Behind the mast of our pallet truck, the deck has a slot that is open to the rear, so that the deck can come off with the mast standing. Close that slot, and roof over the middle of the gap between the body and the lifting forks, so that scraps of film don't drop in.

From the mast's axis: the mast is 80 mm across. The slot is 82 wide and runs back to the deck's rear edge at 68 mm. The deck is 3 mm thick. A rear panel ends there too, and stays on the truck; its top edge is level with the deck's underside over the middle 80 mm. The pallet's face comes to 108 mm. Cover at least 120 mm of width behind the deck.

Someone will rest a hand on it: 200 N. The deck must still lift off alone. 300 a year, painted with the panels.

It has to stay behind when the deck comes off, so it belongs to the rear panel: a flat plate laid on that panel's top edge and welded. In 3 mm S235, laser cut, it lies flush with the deck.

Inside the slot it is 81 mm wide, which leaves 0.5 mm a side for paint and fit. Its front end is cut to an 82 mm circle round the mast, 1 mm clear of the tube.

Half a millimetre behind the deck's edge it widens to 144 mm and covers the gap. It ends at 104 mm, 4 mm short of the pallet's face, so the load never pushes on it. The outer corners have 10 mm radii, because hands and clothes pass there.

A hand at the rear edge gives 200 N × 36 mm = 7.2 Nm at the panel. Over the 81 mm neck, 3 mm thick, that is about 59 MPa, so it needs no fold or rib.

CAD program (FreeCAD, mm):

```python
"""Deck tongue. x across, y from the body's front toward the fork tips, z up from the plate's underside; the mast's axis is at y = MAST_Y."""

import FreeCAD as App
import Part
from FreeCAD import Vector

REAR = 460
PANEL_T = 3
TONGUE = (72, 496)
MAST_Y = 392
MAST_D = 80


def outline(*corners):
    """Draws a closed outline through corners (u, v)."""
    points = [Vector(u, v, 0) for u, v in corners]
    return Part.Face(Part.makePolygon(points + points[:1]))


def mirrored(*corners):
    """The corners of a right half, followed by those of the left half."""
    return (*corners, *((-u, v) for u, v in reversed(corners)))


tongue = outline(
    *mirrored((MAST_D / 2 + 0.5, MAST_Y + 18), (MAST_D / 2 + 0.5, REAR + 0.5), (TONGUE[0], REAR + 0.5), TONGUE)
).extrude(Vector(0, 0, PANEL_T))

# upright edges at the two far corners
corner_edges = [
    e for e in tongue.Edges
    if abs(e.CenterOfMass.x) > TONGUE[0] - 0.01 and e.CenterOfMass.y > TONGUE[1] - 0.01
]
tongue = tongue.makeFillet(10, corner_edges)

tongue = tongue.cut(Part.makeCylinder(MAST_D / 2 + 1, PANEL_T + 2, Vector(0, MAST_Y, -1)))

result = tongue
Part.show(result)
```
